- Fills a crawler's rubber tyre so that it keeps its shape at 5 bar, lifts in water and passes torque from hub to tyre.
- Datum: z outboard from the tread's middle, on the wheel's axis.
- Wheel hub: barrel 62 diameter from z −26 to 45, between flanges of 72 diameter, 4 thick inboard and 6 outboard. Two opposite flats, 36 across, from z 31.5 to 45.
- Tyre, inside: radius 69.5, width 105, corners R12. The outboard bead reaches radius 40.1 from z 45 outward.
- Fixed flange of the axle: 76 diameter, inboard of z −47.9 with its screw heads.
- Tyre screws: 3.5 x 9.5, at z 5, one midway between the flats on each side.
- Loads: 5 N m peak, 74 N radial.
- Flooded with sea water. 120 wheels a year.

The hub's two flanges rule out a one-piece ring, so the filling is split through the axis into half shells that close round the barrel from the sides. Rigid polyurethane foam of 240 kg/m³ stands the pressure; each shell of about 0.6 l still lifts 0.5 kg. Both halves are the same milled piece.

The outside is 70.5 mm in radius, 1 mm more than the tyre, so the stretched tyre grips it. Width and corners follow the tyre.

Torque enters at the outboard end, where the bore narrows to a fork 36.2 mm wide over both flats. Each flat presses on one shell over 25 x 13.3 mm. With pressure rising toward the edge, 5 N m gives 3 × 5,000/(2 × 13.3 × 25²) = 0.9 MPa at most.

Recesses of 81.2 mm at both ends clear the bead and the axle's fixed flange, and a 73 mm step clears the hub's inner flange. A 2.7 mm pilot takes the tyre screw.

CAD program (CadQuery, mm):

```python
"""Wheel insert. One of the two half shells of rigid, buoyant foam that fill a tyre; each forks over both flats of the hub. z = 0 at the tread's middle."""

import cadquery as cq

TREAD_AT = 193  # station of the tread's middle
BEAD_R = 36.1
BEAD_T = 4
BEAD_HALF = 45
CASING_R, CASING_HALF, CASING_CORNER = 69.5, 52.5, 12  # inside
TREAD = [(0, 13, 18, 75, 1), (5, 10, 20.5, 75, 2), (12, 14, 25.5, 74.7, 2), (21, 19, 31, 74.3, 2.5), (31, 23, 35.5, 73.5, 3), (41, 26, 39, 72, 3.5),
         (49, 27, 40.5, 69.3, 4.5), (53.5, 27.5, 41, 65, 5), (58, 27.5, 41, 57, 5.5)]
SCREW_GAP = TREAD[1]  # the tyre screws sit in the middle of this section
TYRE_SCREW_AT = SCREW_GAP[0]
TYRE_PILOT_D = 2.7
TYRE_PILOT_DEEP = 9.5
FACE_AT = 244
FACE_D = 72
BARREL_D, BARREL_FLAT, BARREL_FLAT_L, WHEEL_L, WHEEL_FLANGE = 62, 18, 13.5, 81, 4
INSERT_R = CASING_R + 1  # the tyre is stretched on, and grips
INSERT_PLAY, INSERT_CORNER, INSERT_RECESS_D, INSERT_STEP_D = 0.2, 6.5, 2 * (BEAD_R + BEAD_T) + 1, FACE_D + 1

BARREL_FROM = WHEEL_FLANGE - WHEEL_L  # the inserts lie between two flanges
INSERT_BORE, FORK_W = BARREL_D + INSERT_PLAY, 2 * BARREL_FLAT + INSERT_PLAY
FORK_FROM = BEAD_HALF - BARREL_FLAT_L + INSERT_PLAY
FORK_FLOOR = FORK_FROM - 0.5
INSERT_STEP = FACE_AT + BARREL_FROM + INSERT_PLAY - TREAD_AT

# for the bead, and for the axle's fixed flange
recess_top = cq.Workplane("XY").workplane(offset=BEAD_HALF).circle(INSERT_RECESS_D / 2).extrude(CASING_HALF)
recess_bottom = recess_top.mirror("XY")
# for the hub's inner flange
step = cq.Workplane("XY").workplane(offset=INSERT_STEP).circle(INSERT_STEP_D / 2).extrude(-CASING_HALF)
bore = cq.Workplane("XY").workplane(offset=FORK_FROM).circle(INSERT_BORE / 2).extrude(-2 * CASING_HALF)
fork = (
    cq.Workplane("XY")
    .workplane(offset=FORK_FLOOR)
    .box(BARREL_D + 1, FORK_W, CASING_HALF, centered=(True, True, False))
    .edges("|Z")
    .fillet(INSERT_CORNER)
)
half = cq.Workplane("XY").box(2 * INSERT_R, 4 * INSERT_R, 4 * CASING_HALF, centered=(False, True, True))
pilot = (
    cq.Workplane("YZ", origin=(INSERT_R, 0, TYRE_SCREW_AT))
    .circle(TYRE_PILOT_D / 2)
    .extrude(-TYRE_PILOT_DEEP)
)

result = (
    cq.Workplane("XY")
    .cylinder(2 * CASING_HALF, INSERT_R)
    .edges("<Z or >Z")
    .fillet(CASING_CORNER)
    .cut(recess_top)
    .cut(recess_bottom)
    .cut(step)
    .cut(bore)
    .cut(fork)
    .intersect(half)
    .cut(pilot)
)
```
